The carriage that slides along the arm is pulled by a belt on the far side of the arm's spine. Design the link from the carriage to that belt, for thirty robots a year. Datum: the pipetting rod's axis at the pinion's height; x right, y back, z up.

It stands on the carriage's housing, a flat top at z 24 that ends at x 7, with M3 threads at (-2, 12) and (-2, 28). There it must also hold down a bush flange, 1 thick and flush with that top, which reaches from the rod back to y 6.5. The rod has a radius of 3 and slides through.

The belt's back runs at x -34, its centre at z 42. A jaw 37 long, centred at y 22.5 and reaching from z 38.5 to 53.5, clamps it there with M3 screws at z 49, 9 either side. The belt pulls with up to 37 N along y.

Obstacles: the spine's edge at x -19 up to z 32, a plate on it up to z 37, and a cover's lip at x -9.5 from z 53 up.

The link has to climb out between the spine's edge and the cover's lip, then reach left over the spine. That is one constant profile, so I mill it from 6061 plate, 37 long like the jaw, and drill it from two sides.

The foot is 6 thick and runs from x -17 to 7. Its front edge at y 4 overlaps the bush's flange by 2.5 and clears the rod by 1. The upright, also 6 thick, passes the spine by 2 mm and the lip by 1.5. The head spans z 38 to 53.5, 1 mm above the plate on the spine, and offers a flat face at x -34 with two M3 threads for the jaw.

The pull acts along the upright's 37 mm depth, its stiff direction. It also tries to turn the foot: 37 N x 32 mm over screws 16 apart is about 75 N each, which friction holds. Fillets of 4.2 ease both inner corners.

The model, in build123d:

```python
"""Belt arm. Reaches from the Z housing over the spine to the Y belt; its foot keeps the upper bush in."""

from build123d import *

UP, DOWN, LEFT, RIGHT, FRONT, BACK = (Vector(v) for v in ((0, 0, 1), (0, 0, -1), (-1, 0, 0), (1, 0, 0), (0, -1, 0), (0, 1, 0)))
HANGING = (Align.CENTER, Align.CENTER, Align.MAX)


def pair(half):
    return (-half, half)


def lift(spots, z):
    return [(x, y, z) for x, y in spots]


PITCH = {2: 0.4, 3: 0.5, 4: 0.7, 5: 0.8, 6: 1}
CLEAR = {2: 2.4, 3: 3.4, 4: 4.5, 5: 5.5, 6: 6.6}
WELL_PITCH = 9
COLUMN_X = [184.5 - 137 * k for k in range(3)]
ROW_Y = (92.5, 183)
BELT_R = (7.26, 8.5)
JAW_SIZE = (37, 15, 4)
JAW_LOW = 3.5
JAW_SCREWS = [(x, 7) for x in pair(9)]
ROD_X, ROD_Y = COLUMN_X[0] - WELL_PITCH / 2, ROW_Y[0] - WELL_PITCH / 2
ARM_AT = Vector(ROD_X, 0, 459)
Y_BELT_X = -42.5
Y_BELT_Z = 45
CARRIAGE_AT = Vector(ROD_X, ROD_Y, 462)
HOUSING_X = (-14, 7)
HOUSING_Z = (-22, 24)
BELT_ARM_X, BELT_ARM_Y, BELT_ARM_T, BELT_ARM_SCREWS = -17, 22.5, 6, [(-2, 12), (-2, 28)]


def seats(mouths, way, datum=(0, 0, 0)):
    """A location at each point, with its z toward way."""
    return [Location(Plane(origin=Vector(datum) + Vector(mouth), z_dir=way)) for mouth in mouths]


def hole(mouths, way, d, depth, lead_in=0):
    """Holes in a face that looks toward way."""
    with Locations(*seats(mouths, way)):
        Cylinder(d / 2, depth, align=HANGING, mode=Mode.SUBTRACT)
        if lead_in:
            Cone(d / 2, d / 2 + lead_in, lead_in, align=HANGING, mode=Mode.SUBTRACT)


def tapped(mouths, way, size, depth):
    """Blind threads, drilled three pitches deeper."""
    hole(mouths, way, size, depth)
    hole(mouths, way, size - PITCH[size], depth + 3 * PITCH[size])


def outline(corners, radii=0):
    """A polygon with one corner radius, or one for each corner."""
    radii = radii if isinstance(radii, list) else [radii] * len(corners)
    with BuildSketch() as sketch:
        add(Face(Wire.make_polygon(corners)))
        for corner, radius in zip(corners, radii):
            if radius:
                fillet(sketch.vertices().sort_by_distance(corner)[0], radius)
    return sketch.sketch


def along_y(section, span, mode=Mode.ADD):
    """Extrudes an (x, z) sketch between two y."""
    extrude(Plane.XZ.offset(-span[0]) * section, span[1] - span[0], dir=BACK, mode=mode)


Y_CLAMP = (Y_BELT_X + BELT_R[1], BELT_ARM_Y, ARM_AT.Z + Y_BELT_Z - CARRIAGE_AT.Z)

face, y, belt = Y_CLAMP
foot, top, under, inner = HOUSING_Z[1], belt + JAW_SIZE[1] - JAW_LOW, belt - 4, BELT_ARM_X + BELT_ARM_T
rim = [(BELT_ARM_X, foot), (HOUSING_X[1], foot), (HOUSING_X[1], foot + BELT_ARM_T), (inner, foot + BELT_ARM_T), (inner, top), (face, top), (face, under), (BELT_ARM_X, under)]
with BuildPart() as arm:
    along_y(outline(rim, [0, 0, 0, 4.2, 2, 0, 0, 4.2]), [y + side for side in pair(JAW_SIZE[0] / 2)])
    hole(lift(BELT_ARM_SCREWS, foot), DOWN, CLEAR[3], BELT_ARM_T)
    tapped([(face, y + u, belt + v) for u, v in JAW_SCREWS], LEFT, 3, 7)

result = arm.part
```
